- This plate joins a stepper motor to the base of a small screw slide and stops the carriage at that end. Datum: the screw's axis.
- Motor side: 28 mm square flange, pilot 22 x 2 mm, four M2.5 threads on a 23 mm square with 3.2 mm free depth. A 7.8 mm shaft nose ends level with the pilot; a 6 mm screw runs on through the plate.
- Base side: a floor 29.5 mm wide, top at 15.7 mm and underside at 21.8 mm below the axis, stands 1.1 mm past the base's walls. Two M2.5 threads, 6.5 mm deep, at ±9.5 mm across and 18.2 mm down.
- At assembly the plate must shift 0.25 mm each way on the base, then be tightened from behind the mounted motor. It must never reach below the base.
- The carriage lands on the inner face, from 8.5 mm above to 6 mm below the axis. No screw head may stand out there.
- Load: 39 N along the axis, either way.
- Quantity: 5,000 a year.

The plate has to locate the motor closely and the base loosely. I mill it from 6061 bar, 6 mm thick, in two set-ups and anodise it.

A 22.04 mm recess, 2.3 mm deep, centres the pilot, and a 10 mm hole lets the screw through. The motor's screws go in from the carriage side. Their counterbores are 3.7 mm deep, so the heads lie well below the stop face, and the 2.3 mm left under them gives a 5 mm screw 2.7 mm of thread.

Toward the base the holes are 3.0 mm for M2.5, in 5.0 mm counterbores, which gives the 0.25 mm each way. These open beneath the motor, where a long key reaches them. The 1 mm rebate clears the floor's top by the same 0.25 mm. The lower edge stops at 21.5 mm, so the lowest setting still stays above the base's underside.

A 39 N pull on the axis tips the plate about that edge: 39 x 21.5 / 3.3 = 254 N, or 127 N a screw, which M2.5 carries easily.

The model, in CadQuery:

```python
"""Motor plate. Takes a NEMA 11 flange: pilot 22, four M2.5 on a 23 square. Its rebate and counterbores leave it room to be set on the base.

The screw's axis is z. The base lies toward +y, so y counts downward; the carriage lands on z = 0, and the motor sits on z = 6.
"""

import cadquery as cq

M3 = 3
M25 = 2.5
M25_CLEAR = 2.9
CAP_HEADS = {M25: (4.5, 2), M3: (5.5, 2.5)}  # ISO 4762: head, key
EDGE, CORNER_R = 0.2, 0.4  # edge break and corners of the anodised pieces
LEAD_IN = 0.3  # chamfer of seats and spigots
WIDTH = 29.5
PLATE_EDGE_Y = 21.5  # screw axis to the plate's lower edge
SOLE = 0.3  # the base's underside stands proud of the plate, so that it alone seats wherever the plate is set
AXIS_HEIGHT = PLATE_EDGE_Y + SOLE  # screw axis to the base's underside
BASE_HEIGHT = 14 + SOLE
FLOOR = 6 + SOLE
STEP = 1
FLOOR_Y = AXIS_HEIGHT - FLOOR
LEDGE_Y = FLOOR_Y + 0.2  # top of the floor's end, where it enters the plate's rebate
PLATE_SCREW_SPACING = 19
PLATE_SCREW_Y = PLATE_EDGE_Y - 3.3
MOTOR_PLATE_T = 6
MOTOR_PLATE_TOP_Y, MOTOR_PLATE_R = -WIDTH / 2, 2
PLATE_HOLE_D = 10
MOTOR_BORE_D = 5.5
MOTOR_BORE_DEPTH = 3.7
PILOT_RECESS_DEPTH = 2.3
PLATE_FLOAT = 0.25
FLOAT_HOLE_D, FLOAT_BORE_D = M25 + 2 * PLATE_FLOAT, CAP_HEADS[M25][0] + 2 * PLATE_FLOAT
FLOAT_BORE_DEPTH = 2.7
MOTOR_REBATE_Y = LEDGE_Y - PLATE_FLOAT
MOTOR_HOLE_SQUARE = 23
PILOT_D = 22
PILOT_PLAY = 0.04
MOTOR_HOLES = [(x * MOTOR_HOLE_SQUARE / 2, y * MOTOR_HOLE_SQUARE / 2) for x, y in ((1, 1), (-1, 1), (-1, -1), (1, -1))]
PLATE_HOLES = [(x * PLATE_SCREW_SPACING / 2, PLATE_SCREW_Y) for x in (-1, 1)]


def facing_motor(z):
    """The plane at z that looks toward -z, which on this plate is the carriage's side; its axes are -x and y."""
    return cq.Plane(origin=(0, 0, z), xDir=(-1, 0, 0), normal=(0, 0, -1))


def turned(outline):
    """A solid of revolution about z, from (radius, z) corners."""
    return cq.Workplane("XZ").polyline(outline).close().revolve(360, (0, 0, 0), (0, 1, 0))


def plate_blank(top_y, top_r, thickness, rebate_y):
    """Inner face on z = 0, with the rebate for the base's floor."""
    rebate = cq.Workplane("XY", origin=(0, rebate_y, 0)).box(WIDTH, BASE_HEIGHT, STEP, centered=(True, False, False))
    return (
        cq.Workplane("XY", origin=(0, top_y, 0))
        .box(WIDTH, PLATE_EDGE_Y - top_y, thickness, centered=(True, False, False))
        .edges("|Z and <Y").fillet(top_r)
        .edges("|Z and >Y").fillet(CORNER_R)
        .faces("|Z").edges().chamfer(EDGE)
        .cut(rebate)
    )


recess_r, hole_r = (PILOT_D + PILOT_PLAY) / 2, PLATE_HOLE_D / 2
plate = (
    plate_blank(MOTOR_PLATE_TOP_Y, MOTOR_PLATE_R, MOTOR_PLATE_T, MOTOR_REBATE_Y)
    .copyWorkplane(cq.Workplane("XY", origin=(0, 0, MOTOR_PLATE_T)))
    .pushPoints(PLATE_HOLES)
    .cboreHole(FLOAT_HOLE_D, FLOAT_BORE_D, FLOAT_BORE_DEPTH)
    .cut(turned([(0, 0), (hole_r + EDGE, 0), (hole_r, EDGE), (hole_r, MOTOR_PLATE_T - PILOT_RECESS_DEPTH),
                 (recess_r, MOTOR_PLATE_T - PILOT_RECESS_DEPTH), (recess_r, MOTOR_PLATE_T - LEAD_IN),
                 (recess_r + LEAD_IN, MOTOR_PLATE_T), (0, MOTOR_PLATE_T)]))
    .copyWorkplane(cq.Workplane(facing_motor(0)))
    .pushPoints(MOTOR_HOLES)
    .cboreHole(M25_CLEAR, MOTOR_BORE_D, MOTOR_BORE_DEPTH)
)

result = plate
```
